- Keeps hands off a lift fork that rises through a slot in the top of a steel wall on a mobile robot.
- Datum: on the wall's flat top, on the slot's centre line, 44 mm ahead of the wall's rear face.
- Slot: 60 mm wide, cut right through the top from front to rear. The top is 4 mm thick and 76 mm deep from front to back, with M5 threads 60 mm to the left and right of the datum.
- The moving fork, with its pin, reaches 27 mm to either side, and rises from below the top to 48 mm above it. It is 30 mm high, and its front end lies 9 mm ahead of the datum. It must be free to pass out to the rear.
- Nothing may close on a finger: leave 25 mm over the fork at its highest.
- People lean on it and set tools on it.
- Factory indoors; 200 a year; taken off when the lift is serviced.

A hat of folded sheet bridges the slot with a foot on each side: 1.5 mm S235, laser-cut, four bends, painted black. The feet are folded first, while the strip is still flat enough for the brake. The last bend takes a gooseneck punch: the side opposite is longer than the roof is wide, and would strike a straight one.

The underside of the roof stands 74 mm above the wall, 26 mm over the fork at its highest, so a finger between them isn't crushed. The sides stand 60 mm apart inside, which leaves 3 mm beside the fork and its pin. The fork runs along the sides and doesn't close on them.

It does close on the slot's edges, so the guard keeps them out of reach. The fork's underside rises 18 mm clear of the top, and the pin passes the edges at 3 mm: a finger that lies on an edge under the fork is sheared as it comes down. The sides therefore stand flush with the slot; 94.5 mm apart, they would leave a ledge of 17 mm on each side. The feet's bends leave only a groove 3 mm wide, too small for a finger. The rear edge lies 2 mm short of the wall's rear face, just clear of the lift's plate behind it; a guard that reached as far behind its screws as ahead of them would leave 16 mm of the slot bare.

It is 70 mm deep, 28 mm of it ahead of the screws, and open at front and rear: the fork leaves to the rear, and plain bends are enough. The robot's hood stands 12 mm ahead of the front edge, which leaves no room for a hand. With the hood off, a finger reaches the fork 19 mm inside, so the battery isolator is switched off and locked first. Put on back to front, it stands out 10 mm over the top's front edge, which shows the mistake. The feet are 144 mm over their ends, with one 5.5 mm hole each over the threads, so two screws release it. The cut edges are broken by tumbling, since hands do touch them.

The model, in OpenSCAD:

```openscad
// Fork guard.

$fn = 96;
eps = 0.01;

SIDES = [1, -1];
CLEAR_5 = 5.5;
GUARD = [61.5, 70, 75];  // its sides stand flush with the slot of 60, so that no ledge is left for a finger
GUARD_T = 1.5;
GUARD_FOOT = 72;
GUARD_FRONT = 28;  // from the datum: the front edge
GUARD_SCREW_X = 60;  // from the datum: the wall's threads

function unit(v) = v / norm(v);
function normal(way) = [-way.y, way.x];

// One skin of a bent sheet: d to the left of the middle line, whose bends have the radius r.
function skin(path, d, r) =
    let (last = len(path) - 1, steps = $fn / 4)
    [
        path[0] + d * normal(unit(path[1] - path[0])),
        for (i = [1 : last - 1])
            let (
                a = unit(path[i] - path[i - 1]),
                b = unit(path[i + 1] - path[i]),
                turn = sign(cross(a, b)),
                mitre = (normal(a) + normal(b)) / (1 + a * b),
                centre = path[i] + turn * r * mitre,
                start = atan2(a.y, a.x) + 90,
                sweep = turn * acos(a * b)
            )
            for (k = [0 : steps])
                let (angle = start + sweep * k / steps)
                centre + (d - turn * r) * [cos(angle), sin(angle)],
        path[last] + d * normal(unit(path[last] - path[last - 1]))
    ];

// The section of a bent sheet: path is its middle line, bend its inside radius.
module folded(path, t, bend) {
    right = skin(path, -t / 2, bend + t / 2);
    left = skin(path, t / 2, bend + t / 2);
    polygon(concat(right, [for (i = [len(left) - 1 : -1 : 0]) left[i]]));
}

x = GUARD[0] / 2;
top = GUARD[2];
t = GUARD_T;

difference() {
    translate([0, GUARD[1] - GUARD_FRONT, 0])
        rotate([90, 0, 0])
            linear_extrude(GUARD[1])
                folded([[-GUARD_FOOT, t / 2], [-x, t / 2], [-x, top], [x, top], [x, t / 2], [GUARD_FOOT, t / 2]], t, t);
    for (side = SIDES)
        translate([side * GUARD_SCREW_X, 0, -eps])
            cylinder(d = CLEAR_5, h = t + 2 * eps);
}
```
